We need the front end cover of a servo motor. It bolts the motor to the machine and holds the fixed bearing and the shaft seal. Measure from the machine face, rearward positive; angles from the top.

- Machine: 110 j6 pilot standing 3.5 mm forward; four 11 mm holes on a 165 circle and four M8 threads on a 130 circle, all on the diagonals. Bolts go in from behind.
- Seal 52 x 7, from 5.5.
- Bearing 62 x 16, from 16 to 32, clamped from behind by a ring with three M4 screws on a 69 circle at 30, 150 and 270°.
- Housing: starts at 17, with a 126 bore 7 deep and M6 threads on a 142 circle at 30, 150, 210 and 330°.

The bearing carries 1,310 N radially, and the cover passes 29 Nm. The joint to the housing must keep out coolant (IP65). 2,500 a year.

Bearing seat, pilot and housing spigot must share one axis, so I put them in one casting and turn them. The pilot is held to +0.013/-0.010, which misses j6 by 0.001 at the lower limit; so each pilot must be gauged, and any under 109.991 rejected. A356 poured in a metal mould suits the thick sections; the edges get 1.5° of draft.

The plate is 140 square, enough to surround the 165 circle's holes. A 104 recess in front and an annular hollow behind leave a 9 mm web round the bearing boss. The bearing pocket ends at 31.8, so the bearing stands 0.2 proud and the ring clamps it, not the boss.

The 6 mm spigot carries a groove 2 wide and 1.11 deep for a 1.5 mm O-ring. Eight counterbored M6 holes, of which four are used, let the cover go on in any quarter turn. The M4 holes run through into the recess, so their screws need sealing with threadlocker.

CAD program (FreeCAD, mm):

```python
"""Flange. The machine face is z = 0, z runs rearward and x points up; angles count from x, clockwise as seen from the machine."""

import FreeCAD as App
import Part
from FreeCAD import Vector
from math import cos, radians, sin, tan

SPIGOT_PLAY = 0.08
NIP = 0.2  # what a clamped ring stands proud of its seat
LEAD_IN = 0.5
O_GROOVE_W = 2
O_GROOVE_DEPTH = 1.15
TAP_DRILL = {2.5: 2.05, 3: 2.5, 4: 3.3, 5: 4.2, 6: 5, 8: 6.8}
CLEARANCE = {2.5: 2.9, 3: 3.4, 4: 4.5, 5: 5.5, 6: 6.6}  # ISO 273 medium
DRILL_POINT = 0.5 / tan(radians(59))
DIAGONALS = (45, 135, 225, 315)
FLANGE_W, FLANGE_T, FLANGE_CORNER, CAST_DRAFT = 140, 17, 10, 1.5
PILOT_D, PILOT_H = 110, 3.5
RECESS_D, RECESS_DEPTH, RECESS_R = 104, 5, 4
MOUNT_CIRCLE, MOUNT_HOLE, SPOT_FACE_D, SPOT_FACE_DEPTH = 165, 11, 18, 0.5
INNER_CIRCLE, INNER_TAP = 130, (8, 10, 12.5)  # a tapped hole is (thread, tapped depth, drilled depth)
LOBE_CIRCLE = 142
FRONT_ANGLES, REAR_ANGLES = (30, 150, 210, 330), (60, 120, 240, 300)
COUNTERBORE_D, COUNTERBORE_DEPTH = 14, 8
SEAL_D, SEAL_W, SEAL_Z = 52, 7, 5.5  # DIN 3760 A 30 x 52 x 7
FRONT_BEARING, FRONT_BEARING_Z = (30, 62, 16), 16  # 6206
FRONT_SHOULDER = FRONT_BEARING_Z + FRONT_BEARING[2]
FRONT_BOSS_D, FRONT_BOSS_END, FLANGE_WEB_Z = 82, FRONT_SHOULDER - NIP, 14
SPIGOT_D, SPIGOT_L, SPIGOT_BORE = 126, 6, 115
RETAINER_CIRCLE, RETAINER_ANGLES, RETAINER_TAP = 69, (30, 150, 270), (4, 12, FRONT_BOSS_END - RECESS_DEPTH)
RETAINER_BORE = 55


def polar(r, angle, z=0):
    return Vector(r * cos(radians(angle)), r * sin(radians(angle)), z)


def around(circle, angles, z=0):
    return [polar(circle / 2, a, z) for a in angles]


def figure(points):
    """A closed outline through (x, y, z), with a corner radius where a fourth number stands."""
    places = [Vector(*p[:3]) for p in points]
    corners = []
    for i, p in enumerate(places):
        if len(points[i]) == 3:
            corners.append([p])
            continue
        radius = points[i][3]
        a = (places[i - 1] - p).normalize()
        b = (places[(i + 1) % len(places)] - p).normalize()
        half = a.getAngle(b) / 2
        middle = p + (a + b).normalize() * (radius / sin(half) - radius)
        corners.append([p + a * (radius / tan(half)), middle, p + b * (radius / tan(half))])
    edges = []
    for i, corner in enumerate(corners):
        edges.append(Part.LineSegment(corners[i - 1][-1], corner[0]).toShape())
        if len(corner) == 3:
            edges.append(Part.Arc(*corner).toShape())
    return Part.Wire(edges)


def turned(profile):
    """The solid of revolution of a half section through (diameter, z)."""
    half_section = Part.Face(figure([(d / 2, 0, *rest) for d, *rest in profile]))
    return half_section.revolve(Vector(0, 0, 0), Vector(0, 0, 1), 360)


def ring(bore, outside, start, end):
    """The profile of a plain ring."""
    return [(bore, start), (outside, start), (outside, end), (bore, end)]


def tapped(thread, depth, drilled):
    """A tapped hole that runs down from the origin and ends in the drill's point."""
    core = TAP_DRILL[thread]
    return turned([(0, 0), (thread, 0), (thread, -depth), (core, -depth), (core, -drilled), (0, -drilled - DRILL_POINT * core)])


def o_groove(d, middle):
    return ring(d - 2 * O_GROOVE_DEPTH, d + 1, middle - O_GROOVE_W / 2, middle + O_GROOVE_W / 2)


def spigot(d, root, tip):
    """From the shoulder to the chamfered tip."""
    d -= SPIGOT_PLAY
    return [(d, root), (d, tip - LEAD_IN), (d - 2 * LEAD_IN, tip)]


def mouth(d, face, floor):
    """A bore from its chamfered mouth to its floor."""
    return [(d + 2 * LEAD_IN, face), (d, face - LEAD_IN), (d, floor)]


def flange_outline(z):
    inset = z * tan(radians(CAST_DRAFT))
    half = FLANGE_W / 2 - inset
    return figure([(x * half, y * half, z, FLANGE_CORNER - inset) for x, y in ((1, 1), (-1, 1), (-1, -1), (1, -1))])


FLANGE_FRONT_BORE = [(RECESS_D + 2 * LEAD_IN, -PILOT_H), (RECESS_D, LEAD_IN - PILOT_H), (RECESS_D, RECESS_DEPTH, RECESS_R),
                     (SEAL_D + 3, RECESS_DEPTH), (SEAL_D, RECESS_DEPTH + 1), (SEAL_D, SEAL_Z + SEAL_W), (SEAL_D - 5, SEAL_Z + SEAL_W)]
FLANGE_REAR_BORE = [*mouth(FRONT_BEARING[1], FRONT_BOSS_END, FRONT_BEARING_Z), (RETAINER_BORE, FRONT_BEARING_Z),
                    (RETAINER_BORE, FRONT_BEARING_Z - 1.5), (SEAL_D - 5, FRONT_BEARING_Z - 1.5)]
FLANGE_PILOT = [(PILOT_D, 0), (PILOT_D, LEAD_IN - PILOT_H), (PILOT_D - 2 * LEAD_IN, -PILOT_H)]
FLANGE_SPIGOT = spigot(SPIGOT_D, FLANGE_T, FLANGE_T + SPIGOT_L)
FLANGE_GROOVE_Z = FLANGE_T + SPIGOT_L / 2
FLANGE_HOLLOW = [(FRONT_BOSS_D, FRONT_BOSS_END), (FRONT_BOSS_D + 2, FLANGE_WEB_Z, 3), (SPIGOT_BORE - 1, FLANGE_WEB_Z, 3),
                 (SPIGOT_BORE, FLANGE_T + SPIGOT_L), (SPIGOT_BORE, FRONT_BOSS_END)]  # as cast

part = Part.makeLoft([flange_outline(0), flange_outline(FLANGE_T)], True, True)
part = part.fuse(turned([(0, 0), *FLANGE_PILOT, (0, -PILOT_H)])).removeSplitter()
part = part.fuse(turned([(0, FLANGE_T), *FLANGE_SPIGOT, (SPIGOT_BORE - 2, FLANGE_T + SPIGOT_L), (SPIGOT_BORE - 2, FRONT_BOSS_END), (0, FRONT_BOSS_END)])).removeSplitter()
part = part.cut(turned(FLANGE_HOLLOW))
part = part.cut(turned([(0, -PILOT_H), *FLANGE_FRONT_BORE, *FLANGE_REAR_BORE[::-1], (0, FRONT_BOSS_END)]))
part = part.cut(turned(o_groove(SPIGOT_D, FLANGE_GROOVE_Z)))
for p in around(MOUNT_CIRCLE, DIAGONALS, -1):
    part = part.cut(Part.makeCylinder(MOUNT_HOLE / 2, FLANGE_T + 2, p))
for p in around(MOUNT_CIRCLE, DIAGONALS, FLANGE_T - SPOT_FACE_DEPTH):
    part = part.cut(Part.makeCylinder(SPOT_FACE_D / 2, SPOT_FACE_DEPTH + 1, p))
for p in around(LOBE_CIRCLE, FRONT_ANGLES + REAR_ANGLES, -1):
    part = part.cut(Part.makeCylinder(CLEARANCE[6] / 2, FLANGE_T + 2, p))
    part = part.cut(Part.makeCylinder(COUNTERBORE_D / 2, COUNTERBORE_DEPTH + 1, p))
inner_hole = tapped(*INNER_TAP).rotated(Vector(0, 0, 0), Vector(1, 0, 0), 180)
for p in around(INNER_CIRCLE, DIAGONALS):
    part = part.cut(inner_hole.translated(p))
retainer_hole = tapped(*RETAINER_TAP)
for p in around(RETAINER_CIRCLE, RETAINER_ANGLES, FRONT_BOSS_END):
    part = part.cut(retainer_hole.translated(p))

result = part.removeSplitter()
Part.show(result)
```
